Each shoulder of a sparring machine has a dry slip clutch that lets a blocked arm give way, with one friction lining on each side of a stainless disc, so 40 linings a year. About the shoulder axis, the disc is 104 mm across and is driven by a 60 mm tube through its middle; the lining must turn with three M6 studs, evenly spaced at 58 mm radius, slide freely along them as it wears, and stay within the 136 mm wheel behind it. Springs press the stack with 564 N, and each lining has to slip at about 7.5 N m in either direction, without oil.

With a working radius near 44 mm, 7.5 N m under 564 N asks for a friction of 7.5/(564 × 0.044) = 0.30. Dry phenolic laminate on stainless steel should come close to that, which a slip test has to confirm. It comes as flat sheet, so a router cuts the whole ring from 3 mm stock.

The 70 mm bore clears the turning tube by 5 mm all round. Between it and the disc's rim lie 4,650 mm² of contact, so the pressure is only 0.12 MPa and wear should be slow.

The outside is 134 mm, which leaves 5.7 mm of material beyond the stud holes. These are 6.6 mm, loose enough to slide, and lie just outside the disc. Each stud pushes with 7.5/(3 × 0.058) = 43 N, about 2.4 MPa on the hole's edge, so the ring needs no metal backing.

The model, in build123d:

```python
"""Clutch lining."""

from build123d import *

M6_HOLE = 6.6
LINING_D = 134
LINING_BORE = 70
LINING_T = 3
STUD_R, STUD_ANGLES = 58, (80, 200, 320)


def ring(outside, bore, length):
    with BuildPart() as piece:
        with BuildSketch():
            Circle(outside / 2)
            Circle(bore / 2, mode=Mode.SUBTRACT)
        extrude(amount=length)
    return piece.part


thickness = LINING_T

with BuildPart() as piece:
    add(ring(LINING_D, LINING_BORE, thickness))
    with PolarLocations(STUD_R, len(STUD_ANGLES)):
        Hole(M6_HOLE / 2)

result = piece.part
```
